Each wheel of a 400 kg load vehicle hangs on a sprung arm, which also carries the wheel's reducer. The datum is the axle, on the reducer's mounting face; x points away from the pivot.

- Reducer, inboard: flange 118 mm across, pilot 90 mm and 10 long, eight M5 screws on a 109 circle, the first 22.5 degrees off level.
- The wheel's innermost parts turn 14 mm outboard of the mounting face.
- A pivot tube with a 36 mm spigot is joined on at x = -135.
- A 12 mm thick spring shelf is joined to the inboard side at axle height, x = 61 to 102.
- The frame has walls at x = -163 and 108.5. The arm swings from 2 degrees down to 9 up.
- Wheel: 1,540 N up, on average 57 outboard of the mounting face and at most 81.5, as the contact runs along the wheel's slanted rollers, and 420 N sideways at the tread, 107.5 below the axle.
- Spring: 970 N down at x = 80, 34 inboard.
- Left and right corners are mirror images; fewer different parts are better. 160 a year.

The wheel leaves 14 mm, and the pilot needs 10. A 12 mm plate takes the pilot's full length and keeps 2 mm from the wheel. I laser cut it from S355, which welds well to pivot tube and shelf.

The outline is symmetrical about its long axis. Turned round, the same piece fits a left or a right corner, so there is one arm instead of two.

It is 120 mm high at the axle, to back the whole 118 mm flange, and tapers to both ends. Twist governs the neck: with the load at its outermost, 1,540 · 75.5 + 970 · 40 + 420 · 107.5 gives 200 N m about the plate's middle. Beside the pivot hole, where the plate is 69 mm high, that is (3 + 1.8 · 12 / 69) · 200,000 / (69 · 12²) = 67 MPa. S355 yields in shear at about 205.

The nose reaches 25 mm past the pivot with 15 mm corners, and still clears the wall by 1.5 mm at 9 degrees. Pilot bore and screw holes are finished after welding, so that heat doesn't pull them out of true. A 0.5 mm chamfer leads the pilot in.

The part in FreeCAD (millimetres):

```python
"""Swing arm. The axle is at the origin, in the middle of the plate; z points inboard, and the reducer's mounting face is at z = 6. The arm is the same either way up, so one piece serves all four corners."""

import math
import FreeCAD as App
import Part
from FreeCAD import Vector

LEAD = 0.5  # lead-in chamfers
PLATE_T = 12
GEAR_CIRCLE = 109
GEAR_SCREWS = 8
GEAR_PILOT = 90
ARM_L = 135
ARM_H = 120
ARM_FLAT = 60
ARM_NOSE, ARM_NOSE_H, ARM_TAIL, ARM_TAIL_H, ARM_R = 25, 44, 102, 48, 15
BOSS_STEP_D = 36


def ring(diameter, count, start=0):
    angles = [math.radians(start + 360 * k / count) for k in range(count)]
    return [(diameter / 2 * math.cos(a), diameter / 2 * math.sin(a)) for a in angles]


GEAR_HOLES = ring(GEAR_CIRCLE, GEAR_SCREWS, 180 / GEAR_SCREWS)


def holes(points, diameter):
    """Cutters for round holes through the plate."""
    return [Part.makeCylinder(diameter / 2, 2 * PLATE_T, Vector(x, y, -PLATE_T)) for x, y in points]


half = [(-ARM_L - ARM_NOSE, ARM_NOSE_H / 2), (-ARM_FLAT / 2, ARM_H / 2), (ARM_FLAT / 2, ARM_H / 2), (ARM_TAIL, ARM_TAIL_H / 2)]
outline = [Vector(x, y, -PLATE_T / 2) for x, y in [(x, -y) for x, y in half] + half[::-1]]
blank = Part.Face(Part.makePolygon(outline + outline[:1]))
part = blank.extrude(Vector(0, 0, PLATE_T))
corners = [e for e in part.Edges if e.BoundBox.ZLength > PLATE_T / 2]
part = part.makeFillet(ARM_R, corners)

cutters = holes([(0, 0)], GEAR_PILOT)  # H7, for the pilot of a frame 90 reducer
cutters += holes(GEAR_HOLES, 5)
cutters += holes([(-ARM_L, 0)], BOSS_STEP_D + 0.3)
part = part.cut(cutters)

pilot_rim = [
    e for e in part.Edges
    if isinstance(e.Curve, Part.Circle)
    and abs(e.Curve.Radius - GEAR_PILOT / 2) < 0.01
    and abs(e.CenterOfMass.z - PLATE_T / 2) < 0.01
]
part = part.makeChamfer(LEAD, pilot_rim)

result = part
Part.show(result)
```
